A closed circuit breaker must not be racked. In the test position a pawl on its truck drops into a bar that is fixed to the standing front beam.

- Lengths count back from the beam's rear face, heights from the bar's top edge.
- The pawl swings about a pivot at 400 mm, 60 mm up. Its nose points toward the beam, is bounded by arcs of 318 and 334 mm radius about the pivot, and dips 9 mm below the top edge.
- It must drop in with the truck up to 4.3 mm off position, and hold it before 6.7 mm.
- A thrust of 1 kN must not lift it.
- The bar slides through a guide slot 6.4 × 30.4 mm.
- A yoke holds its rear end between 648 and 664 mm, by two M6 at 656 mm, heights −8 and −22 mm. In service the pawl drops behind the yoke, so nothing may project there.
- An earthing leaf, 10 mm wide and centred at −15 mm, wipes one side over 600 mm of travel.
- 500 a year.

The nose's faces are arcs about its pivot, so a force square to them cannot lift it. The notch has to touch those faces and not the nose's tip.

Going down, the rear face leans back 1.9 mm over its 9 mm depth, and an upright wall would meet the tip first. The notch's rear wall is therefore undercut by 4 mm, and its upper lip meets the arc. Lip and front wall stand 94 and 66 mm behind the beam. That gives the nose about 5.8 mm of play each way, between the 4.3 and 6.7 mm allowed.

The bar is laser-cut from 6 mm S235, 30 mm high, and ends flush with the yoke at 664 mm. The notch is 13 mm deep, 4 mm more than the nose needs. The 17 mm left below keep 7 mm of the leaf's width in contact as it passes.

There, 1 kN gives 1000 / (6 × 17) = 10 MPa, and its 19.5 mm offset adds 1000 × 19.5 / 289 = 67 MPa of bending.

CAD program (CadQuery, mm):

```python
"""Locking bar. The right guide bar. The rear wall of its notch is undercut, so that its lip meets the racking pawl.

y runs forward and z up: the beam's rear face is y = 540, and the bar's top edge is z = 130. x = 0 is the middle of its thickness.
"""

import math
import cadquery as cq

SIDES = (-1, 1)
CLEAR = {3: 3.4, 4: 4.5, 5: 5.5, 6: 6.6, 8: 9, 10: 11, 12: 13.5, 16: 17}  # clearance holes
ROCKER_AT = (140, 190)
YOKE_Y, YOKE_T = -108, 16
BEAM_Y = 560
BEAM_D = 40
BEAM_BACK = BEAM_Y - BEAM_D / 2
GUIDE_BAR_T = 6
GUIDE_BAR_H = 30
GUIDE_BAR_Z = 115
YOKE_SCREW = 7
DOG_RS = (318, 334)
DOG_DEPTH = 9
DOG_PLAY = 5.5
BAR_TOP = GUIDE_BAR_Z + GUIDE_BAR_H / 2
YOKE_SCREWS_AT = [(YOKE_Y - YOKE_T / 2, GUIDE_BAR_Z + s * YOKE_SCREW) for s in SIDES]


def on_dog(radius, z):
    """Where a face of the racking pawl's nose stands at a height, with the breaker closed."""
    return ROCKER_AT[0] + math.sqrt(radius**2 - (z - ROCKER_AT[1]) ** 2)


foot = BAR_TOP - GUIDE_BAR_H
rear, front, floor = on_dog(DOG_RS[0], BAR_TOP) - DOG_PLAY, on_dog(DOG_RS[1], BAR_TOP) + DOG_PLAY, BAR_TOP - DOG_DEPTH - 4

bar = (
    cq.Workplane("YZ")
    .polyline([
        (YOKE_Y - YOKE_T, foot),
        (BEAM_BACK, foot),
        (BEAM_BACK, BAR_TOP),
        (front, BAR_TOP),
        (front, floor),
        (rear - 4, floor),
        (rear, BAR_TOP),
        (YOKE_Y - YOKE_T, BAR_TOP),
    ])
    .close()
    .extrude(GUIDE_BAR_T / 2, both=True)
)

# the four corners of the notch
bar = (
    bar.edges("|X")
    .edges(cq.selectors.BoxSelector((-GUIDE_BAR_T, rear - 5, floor - 1), (GUIDE_BAR_T, front + 1, BAR_TOP + 1)))
    .fillet(2)
)

screw_holes = (
    cq.Workplane("YZ")
    .pushPoints(YOKE_SCREWS_AT)
    .circle(CLEAR[6] / 2)
    .extrude(GUIDE_BAR_T, both=True)
)

result = bar.cut(screw_holes)
```
